Hold the main bearing of a scroll vacuum pump in its hub: the outer ring, 40 mm in diameter, stands 0.2 mm out of the hub's flat inner floor, and at start-up the gas pushes the shaft rearward, for which 0.6 bar on the 102 mm scroll is allowed, or π/4 × 102² × 0.06 = 490 N. Only 4 mm behind the ring's rear face a balance weight sweeps a circle of 31.5 mm radius, and the inner ring and its spacers, 24 mm across, turn in the middle. The floor lies in a 68 mm bore and can be reached from the hub's front too; its holes must stay open, three of 7 mm at 29.5 mm radius at 90°, 210° and 330°, and one of 4 mm at 29 mm radius at 0°. One goes into each of 3,000 pumps a year, in room air.

Four millimetres is too little for a plate with screw heads on it: 3 mm of steel and a 2.2 mm button head make 5.2 mm. So the plate itself is tapped M4, and the screws come through the hub from the front. That leaves 1 mm to the turning weight, provided the screws end flush.

It is laser cut from 3 mm S235; the thread holes are drilled, and the plate is tumbled and zinc plated.

The 34 mm bore covers 3 mm of the outer ring and clears the turning parts by 5 mm. The body is 50 mm across, 1 mm inside the edge of the 7 mm holes. Only three ears reach further out, to screws at 26 mm radius and at 30°, 150° and 270°, between the holes.

Each ear carries 163 N at 7.5 mm from the ring's contact. In the 6 mm left beside a thread this gives at most 6 × 163 × 7.5/(6 × 3²) = 136 MPa, against a yield of 235, before tightening.

The model, in build123d:

```python
"""Bearing plate. It clamps the main bearing's outer ring on its shoulder."""

import math
from build123d import *

CUT = Mode.SUBTRACT


def circle_of(radius, count, start=0):
    return [(radius * math.cos(a), radius * math.sin(a)) for k in range(count) for a in [math.radians(start + 360 * k / count)]]


PLATE_T = 3
SHOULDER_D = 34
PLATE_D = 50
PLATE_EAR = 10
PLATE_SCREWS = circle_of(26, 3, 30)


def bearing_plate_blank():
    with BuildPart() as blank:
        with BuildSketch() as outline:
            Circle(PLATE_D / 2)
            for x, y in PLATE_SCREWS:
                SlotCenterPoint((0.8 * x, 0.8 * y), (x, y), PLATE_EAR)
            fillet(inside_corners(outline), 1)
            Circle(SHOULDER_D / 2, mode=CUT)
        extrude(amount=PLATE_T)
    return blank.part


def inside_corners(section):
    return [v for v in section.vertices() if sum(section.face().is_inside(Vector(v) + Vector(*p)) for p in circle_of(0.5, 24, 4)) > 13]


with BuildPart() as plate:
    add(bearing_plate_blank())
    with Locations(*PLATE_SCREWS):
        Hole(4 / 2)  # tapped M4

result = plate.part
```
